Each side of a stator tooth needs insulation between its coil and the iron, and between that coil and the one on the next tooth, which may belong to another phase of a 200 V drive. In section, from the motor's axis, the tooth's flank lies 1.4 mm off its centre line, the shoe's back is at 10.8 mm, the yoke's face at 16 mm, both meeting the flank in 0.3 mm fillets, and the half slot ends on a line 15° from the tooth's centre; the stack is 35 mm long, with moulded end pieces continuing its flanks for 2 mm and more. The coil, 4.94 mm deep, 1.7 mm wide over the 3 mm next to the yoke and stepping down to 1.0 mm at the shoe, is wound on after this part is in place, works at about 100 °C and is later potted; 24 tooth sides a motor make 480,000 a year.

The half slot is small and copper should fill it, so the insulation is a 0.13 mm PET film, cut flat and creased hot. A moulded wall would be several times thicker.

The film makes a channel along shoe, tooth and yoke, taking 0.26 mm of the 5.2 mm depth and leaving exactly the coil's 4.94 mm. It is 39 mm long, so it laps 2 mm over the end piece at each end and no iron edge faces the wire.

Two flaps stay open for winding and are then folded over the coil along the 15° line. The long one starts at the shoe; the short one starts at the yoke and laps over it by 2 mm, so the slot closes without adhesive. Neighbouring coils are then parted by at least two films, 0.26 mm. Rounded creases follow the iron's fillets.

CAD program (build123d, mm):

```python
"""Slot liner."""

import math
from build123d import *

def polar(r, angle):
    return r * math.cos(math.radians(angle)), r * math.sin(math.radians(angle))


def lean(height, angle):
    return height * math.tan(math.radians(angle))


TEETH = 12
SHEET, SHEETS = 0.35, 100  # electrical steel M270-35A, sold with its insulating coat
STACK = SHEET * SHEETS  # the die gauges the strip and stacks to this height within half a sheet
TOOTH_W = 2.8
SHOE_X = 10.8
YOKE_X = 16
SLOT_R = 0.3
LINER_T, LINER_LAP, LINER_PLAY = 0.13, 2, 0.01  # the liner laps this far over each insulator, and over itself


def liner_line():
    """The liner's middle line: a long flap from the shoe, the channel round shoe, tooth and yoke, and a short flap that laps over the long one."""
    half = 180 / TEETH
    inner, outer, tooth = SHOE_X + LINER_T / 2, YOKE_X - LINER_T / 2, (TOOTH_W + LINER_T) / 2
    short, long = outer - LINER_LAP - SLOT_R, outer - SLOT_R

    def slot_middle(x, under=0):
        return x, lean(x, half) - (LINER_T / 2 + LINER_PLAY + under) / polar(1, half)[0]

    under = (LINER_T + LINER_PLAY) * (long - inner) / (short - inner)
    return [slot_middle(long, under), slot_middle(inner), (inner, tooth), (outer, tooth), slot_middle(outer), slot_middle(short)]


with BuildPart() as p:
    with BuildSketch(Plane.XY.offset(-LINER_LAP)):
        with BuildLine():
            FilletPolyline(*liner_line(), radius=SLOT_R - LINER_T / 2)
        trace(line_width=LINER_T)
    extrude(amount=STACK + 2 * LINER_LAP)

result = p.part
```
